Inside a drone's body, the flight controller needs a platform above the power board. 300 a year.

From the board's centre, x right and y back:
- Four M3 threaded pillars stand at (±27, ±22.5), all of one height. Their screws are turned from above with the controller in place.
- The controller is 38 x 55 mm, weighs 35 g and is centred at (0, -9). It sits on four foam pads, 14 mm square, at x = ±11, y = 4.5 and -22.5.
- Two live battery terminals, 10 mm square, stand at (±7, 24.5). Their cable lugs and screws are fitted from above, after the platform. Stay 3 mm away from them.
- Rows of sockets at x = ±37 face up and must stay open.

The platform must not sag onto the board's parts. Air round it is warm but dry.

With 35 g to carry, the platform can be a thin flat sheet. The live terminals decide the material: I take phenolic laminate, an insulator, 1.5 mm thick, and rout it.

It measures 62 x 60 mm. At 31 mm from the middle its sides stop short of the sockets, and still hold the pillar holes, 3.2 mm wide, with metal heads clear of the controller. The controller's edge is at x = 19 and the screws are at 27, so a key passes beside it.

The rear edge has a notch 32 mm wide and 15 deep. It keeps 4 mm from the terminals at the sides and 4.5 in front, and leaves the way open for lugs and key. The pads end at y = 11.5, in front of the notch at 15, so all four lie on full sheet. A round-cornered opening, 44 x 11 mm, lies between the two pairs of pads.

CAD program (build123d, mm):

```python
"""Deck."""

import math
from build123d import *

CLEAR = {1.6: 1.8, 2: 2.2, 2.5: 2.7, 3: 3.2}
STACK_HOLES = [(x, y) for x in (-27, 27) for y in (-22.5, 22.5)]  # a key reaches the deck's screws beside the autopilot
DECK_T = 1.5
DECK_SIZE, DECK_NOTCH = (62, 60), (32, 15)
PILOT_Y = -9


def outline(*corners):
    """A polygon; a corner's third number is its radius."""
    points, ends, edges = [Vector(c[0], c[1]) for c in corners], [], []
    for corner, before, p, after in zip(corners, points[-1:] + points, points, points[1:] + points[:1]):
        back, on, r = (before - p).normalized(), (after - p).normalized(), corner[2] if len(corner) > 2 else 0
        half = math.radians(back.get_angle(on)) / 2
        ends.append((p + back * (r / math.tan(half)), p + on * (r / math.tan(half))))
        if r:
            edges.append(Edge.make_three_point_arc(ends[-1][0], p + (back + on).normalized() * (r / math.sin(half) - r), ends[-1][1]))
    edges += [Edge.make_line(a[1], b[0]) for a, b in zip(ends, ends[1:] + ends[:1])]
    face = Face(Wire(edges))
    return face if face.normal_at().Z > 0 else -face


with BuildPart() as deck:  # carries the flight controller over the power board
    with BuildSketch():
        (x, y), notch = (v / 2 for v in DECK_SIZE), DECK_NOTCH[0] / 2
        half = [(x, -y, 4), (x, y, 4), (notch, y, 2), (notch, y - DECK_NOTCH[1], 3)]
        add(outline(*half, *[(-u, v, r) for u, v, r in half[::-1]]))
        with Locations((0, PILOT_Y)):
            RectangleRounded(44, 11, 4, mode=Mode.SUBTRACT)
        with Locations(*STACK_HOLES):
            Circle(CLEAR[3] / 2, mode=Mode.SUBTRACT)
    extrude(amount=DECK_T)

result = deck.part
```
